A coloured five-spoke star decorates each wheel of a pool cleaner and also clamps the wheel's outer disc. Heights are outward from the tyre's inner face, in mm.

- The disc under it has a flat floor at 27 out to radius 66, and then rises to 36.5 at radius 80. It is 2.5 thick and has five holes of 7.7 at radius 46.
- The gear wheel behind it offers five screw seats at those holes. The seats are 2.5 thick with their outer face at 22, and 13 mm screws enter from inside. Each seat is the floor of a socket 7.4 wide and 2.5 deep, on whose rim the disc rests.
- A snap-in cap, 32 across, covers the wheel bolt. It needs a round hole with an edge at 28.2 to catch behind.
- No screws may show.
- Sun, chlorine, and knocks against pool walls.
- 60,000 a year, in the brand's colour.

This is the wheel's visible face, so it is moulded in coloured ASA, which holds its colour in sun without paint.

The spokes follow the disc's floor and its rising edge, so the star bears on the disc over its whole reach and clamps it against the gear wheel. They rise to 37.5 along twisted ridges. The shell is about 2 mm thick and hollow behind, which avoids sink marks on most of the face. As drawn, it will still sink in two places: at the spokes' ends, which are solid beyond radius 73 and up to 5.5 deep, and over the bosses, where more than 3 mm of plastic lies above the screw holes. Before the mould is made, the hollow must run out to radius 77 under the ridges and the screw holes up to 35. The face also needs a fine texture, to hide what the bosses' own walls, up to 2.4 thick, still draw in.

Five bosses stand inside, one in each spoke. They pass through the disc's holes and end 0.1 short of the screw seats, so the screws pull the star tight on the disc and not on its own bosses. A 13 mm screw bites over about 10 mm, and its tip stays hidden in the spoke.

The middle is a 32.3 mm hole, slightly wider toward the outside. Its lower edge at 28.2 is what the cap catches behind.

CAD program (build123d, mm):

```python
"""Star trim."""

import math
from functools import cache
from build123d import *

WALL = 2.5
DRAFT = 0.6
PILOT_D = 2.8
BOSS_D = 7.4
WHEEL_SCREW_Z = 19.5
DISH_R = 80
DISH_FLOOR_R = 66
DISH_Z = 27
FACE_Z = 36.5
SPOKES, SPOKE_SCREW_R, STAR_SHOULDER, STAR_TOP = 5, 46, 32.5, 37.5
SPOKE_LEAD_EDGE = [(90, 21), (76, 17.5), (60, 14), (44, 13), (33, 15.5)]
SPOKE_TRAIL_EDGE = [(36, -14), (50, -13), (66, -14), (79, -12.5), (90, -13)]
SPOKE_CROTCH_R = 33
SPOKE_RIDGE = [(90, -11), (79, -9.5), (60, -5), (44, 2), (28, 10), (14, 16), (3, 19.5)]
CAP_R, CAP_TOP = 16, 38.5
CAP_CATCH = 28.2
SUBTRACT = Mode.SUBTRACT


def tan(angle):
    return math.tan(math.radians(angle))


def polar(radius, angle):
    return radius * math.cos(math.radians(angle)), radius * math.sin(math.radians(angle))


def turned_by(point, angle):
    return tuple(Vector(*point).rotate(Axis.Z, angle))[:2]


def outline(corners, plane=Plane.XY, inset=0):
    """A sketch through corners (u, v) or (u, v, fillet radius), offset inward by inset."""
    points = [Vector(*corner[:2]) for corner in corners]
    hand = math.copysign(1, sum(a.cross(b).Z for a, b in zip(points, points[1:] + points[:1])))
    runs = []
    for before, point, after, corner in zip(points[-1:] + points, points, points[1:] + points[:1], corners):
        into, out = (point - before).normalized(), (after - point).normalized()
        point += Vector(0, 0, hand).cross(into + out) * inset / (1 + into.dot(out))
        if len(corner) < 3 or not corner[2]:
            runs.append([point])
            continue
        radius = max(corner[2] - math.copysign(1, hand * into.cross(out).Z) * inset, 0.3)
        half = math.radians(into.get_angle(out)) / 2
        reach = radius * math.tan(half)
        runs.append([point - into * reach, point + (out - into).normalized() * radius * (1 / math.cos(half) - 1), point + out * reach])
    edges = []
    for run, following in zip(runs, runs[1:] + runs[:1]):
        if len(run) == 3:
            edges.append(Edge.make_three_point_arc(*run))
        edges.append(Edge.make_line(run[-1], following[0]))
    return plane * Face(Wire(edges))


def ruled(*sketches):
    return Solid.make_loft([sketch.outer_wire() for sketch in sketches], ruled=True)


def post(at, start, end, diameter, draft=DRAFT, plane=Plane.XY):
    """A round post along the plane's normal, of that diameter at start, narrowing toward end by draft."""
    radii = [diameter / 2, diameter / 2 - abs(end - start) * tan(draft)][:: 1 if end > start else -1]
    base = plane * Location((*at, min(start, end)))
    return base * (Solid.make_cone(*radii, abs(end - start)) if draft else Solid.make_cylinder(diameter / 2, abs(end - start)))


def pilot(at, mouth, floor):
    """A thread-forming screw's hole with its lead-in."""
    way = math.copysign(1, floor - mouth)
    radius = PILOT_D / 2 + 0.05
    side = [
        (0, mouth - way * 0.2), (radius + 0.55, mouth - way * 0.2), (radius, mouth + way * 0.6),
        (radius - abs(floor - mouth) * tan(DRAFT), floor), (0, floor),
    ]
    return Pos(*at) * lathed(side)


def lathed(corners):
    """An outline (radius, z) revolved about z."""
    return Solid.revolve(outline(corners, Plane.XZ), 360, Axis.Z)


def dish(drop=0):
    """The wheel disc's face, from the dish's floor outward, lowered by drop."""
    slope = math.atan2(FACE_Z - DISH_Z, DISH_R - DISH_FLOOR_R)
    shift = drop * math.tan(slope / 2)
    return [(DISH_FLOOR_R + shift, DISH_Z - drop), (DISH_R + shift, FACE_Z - drop)]


def spoke_places():
    return [polar(SPOKE_SCREW_R, 360 * spoke / SPOKES) for spoke in range(SPOKES)]


def star_scoop(wall):
    """The hollow between two spokes: a U with steep sides that opens into facets up to the spokes' ridges."""
    step = 360 / SPOKES

    def sketch(lead, trail, z):
        lead, trail = [Vector(*point, z) for point in lead], [Vector(*point, z) for point in trail]
        far = Vector(*polar(130, step / 2), z)
        return Face(Wire([spline(lead, end=round_end), spline(trail, start=round_end), Edge.make_line(trail[-1], far), Edge.make_line(far, lead[0])]))

    def spline(points, start=None, end=None):
        ways = [start or points[1] - points[0], end or points[-1] - points[-2]]
        return Edge.make_spline(points, [Vector(way).normalized() for way in ways])

    def edge_at(z, inset):
        crotch = polar(SPOKE_CROTCH_R - inset, step / 2)
        return sketch(
            [*[(u, v - inset) for u, v in SPOKE_LEAD_EDGE], crotch],
            [crotch, *[turned_by((u, v + inset), step) for u, v in SPOKE_TRAIL_EDGE]], z,
        )

    round_end = Vector(*polar(1, step / 2 + 90))
    lower = [edge_at(DISH_Z - 4, wall - 0.6), edge_at(STAR_SHOULDER - wall, wall)]
    round_end = None
    lead = [(u, v + 0.3) for u, v in SPOKE_RIDGE]
    trail = [turned_by((u, v - 0.3), step) for u, v in reversed(SPOKE_RIDGE[:-2])]
    return ruled(*lower, sketch(lead, [lead[-1], *trail], STAR_TOP + 0.2 - wall))


def star_form(wall):
    """The solid that the star's outside, or with wall its inside, bounds."""
    if wall:
        side = [(0, DISH_Z - 2), (DISH_FLOOR_R + 8, DISH_Z - 2), (DISH_FLOOR_R + 7, STAR_TOP - wall), (0, STAR_TOP - wall)]
    else:
        side = [(0, DISH_Z), *dish(), (DISH_R - 0.1, STAR_TOP), (0, STAR_TOP)]
    with BuildPart() as form:
        revolve(outline(side, Plane.XZ), Axis.Z)
        with PolarLocations(0, SPOKES):
            add(star_scoop(wall), mode=SUBTRACT)
    return form.part


def cap_bore():
    """The star's middle, behind whose lower edge the cap's fingers catch."""
    return post((0, 0), CAP_CATCH, CAP_TOP, 2 * CAP_R + 0.3, -1)


@cache
def make_star_trim():
    boss_z = WHEEL_SCREW_Z + WALL + 0.1
    with BuildPart() as room:
        add(star_form(2))
        add(post((0, 0), CAP_CATCH, CAP_TOP, 2 * CAP_R + 4, -1), mode=SUBTRACT)
        add([post(at, DISH_Z - 4, CAP_TOP, BOSS_D - 0.2, -DRAFT) for at in spoke_places()], mode=SUBTRACT)
    with BuildPart() as star:
        add(star_form(0))
        add(room.part, mode=SUBTRACT)
        add([post(at, boss_z, DISH_Z + 1, BOSS_D - 0.4, -DRAFT) for at in spoke_places()])
        add([cap_bore(), *[pilot(at, boss_z, STAR_TOP - 3.5) for at in spoke_places()]], mode=SUBTRACT)
    return star.part


result = make_star_trim()
```
